In an air gripper, two staggered jaws swing when a piston moves a cross pin. Design one jaw that can be turned over to serve either side; 2,000 a year. Dimensions are from the pivot axis, in mm.

- Pivot: a bronze bush, 7.94 outside and 9.53 long.
- Cross pin: hardened, 5 diameter, parallel with the pivot, touching over 8. It moves on a straight line 22.86 to the inner side, from 1.54 behind the pivot (jaw 15° outward) to 9.43 behind it (5° inward), and pushes with up to 291 N, millions of times.
- The user's finger: two No. 10 screws 19.05 apart and a 5/32 in dowel midway, 26.7 ahead of the pivot.
- Housing slot: 9.65 high, its floor 10.9 behind the pivot, or 15.9 from 13 inward of the pivot onward.
- Greased, in some dust.

The cross pin settles the material. 291 N on about 8 mm of line contact gives some 735 MPa, so the jaw is 42CrMo4, milled from a laser-cut blank, hardened, and ground on both faces.

The pin moves straight while the jaw swings, so the arm has a slot. It is 5.1 wide with 3 mm between its end centres, enough for the 1.9 mm that the pin slides. Its centreline lies 7.4 behind the pivot, which gives 15° and 5° at the two ends of travel. About 3 mm of steel surrounds it at the rear and the end.

The heel's corner stays within 10.2 mm of the pivot, so it clears the slot's floor at any angle. The arm's rear edge slopes back to the eye, and passes the 10.9 line only where the floor is deeper. A 6.35 radius joins arm and finger. The finger, 12.7 x 9.5, sees less than 28 MPa at a screw hole. The dowel hole is countersunk on both faces, since the jaw is used either way up.

The model, in CadQuery:

```python
"""Jaw."""

import cadquery as cq

INCH = 25.4
EDGE_BREAK, FINE_BREAK = 0.3, 0.2
PIVOT_BUSH_OD = 5 / 16 * INCH
JAW_T, FINGER_W = 3 / 8 * INCH, INCH / 2
JAW_L, HEEL = 2 * INCH, 5 / 16 * INCH
FINGER_L = JAW_L - HEEL
HEEL_R, THROAT_R = 0.8, INCH / 4
ARM_FRONT = 7.5  # the arm's front edge, ahead of the pivot
TOOL_X, TOOL_PITCH = 1.05 * INCH, 3 / 8 * INCH  # the finger's middle hole, from the pivot
TOOL_SCREW_D, TOOL_DOWEL_D, TOOL_DOWEL_SINK = 5.1, 5 / 32 * INCH, 4.3  # clearance for No. 10 screws; 5/32 in dowel
CAM_X, CAM_Y, CAM_RUN, CAM_W = 7.4, 22.7, 3, 5.1  # cam slot: its middle, between its centres, width
EYE_R, RAMP_FROM, RAMP_TO, ARM_R = 5.5, 12, 19.5, 6  # the arm's rear edge rises to the eye round the cam slot
TOOL_SCREWS = [(-TOOL_X + side * TOOL_PITCH, 0) for side in (-1, 1)]


def jaw_blank():
    side, arm_end, eye = FINGER_W / 2, CAM_Y + CAM_RUN / 2 + EYE_R, CAM_X + EYE_R
    corners = [((-FINGER_L, -side), 0), ((HEEL, -side), HEEL_R), ((HEEL, RAMP_FROM), ARM_R), ((eye, RAMP_TO), EYE_R), ((eye, arm_end), EYE_R),
               ((-ARM_FRONT, arm_end), ARM_R), ((-ARM_FRONT, side), THROAT_R), ((-FINGER_L, side), 0)]
    blank = cq.Workplane("XY").polyline([corner for corner, _ in corners]).close().extrude(JAW_T / 2, both=True)
    for corner, radius in corners:
        if radius:
            blank = blank.edges(cq.selectors.NearestToPointSelector((*corner, 0))).fillet(radius)
    return blank


jaw = jaw_blank().faces("|Z").edges().chamfer(FINE_BREAK)

# cam slot
jaw = jaw.pushPoints([(CAM_X, CAM_Y)]).slot2D(CAM_RUN + CAM_W, CAM_W, 90).cutThruAll()
cam_slot = cq.selectors.BoxSelector(
    (CAM_X - CAM_W, CAM_Y - CAM_W, -JAW_T), (CAM_X + CAM_W, CAM_Y + CAM_W, JAW_T), boundingbox=True
)
jaw = jaw.faces("|Z").edges(cam_slot).chamfer(EDGE_BREAK)

# bush seat and screw holes are countersunk on one side
jaw = (
    jaw.faces(">Z").workplane(origin=(0, 0, 0))
    .pushPoints([(0, 0)]).cskHole(PIVOT_BUSH_OD, PIVOT_BUSH_OD + 2 * EDGE_BREAK, 90)
    .pushPoints(TOOL_SCREWS).cskHole(TOOL_SCREW_D, TOOL_SCREW_D + 2 * EDGE_BREAK, 90)
)

# dowel hole, countersunk on both sides
for face in (">Z", "<Z"):
    jaw = (
        jaw.faces(face).workplane(origin=(0, 0, 0))
        .pushPoints([(-TOOL_X, 0)]).cskHole(TOOL_DOWEL_D, TOOL_DOWEL_SINK, 90)
    )

result = jaw
```
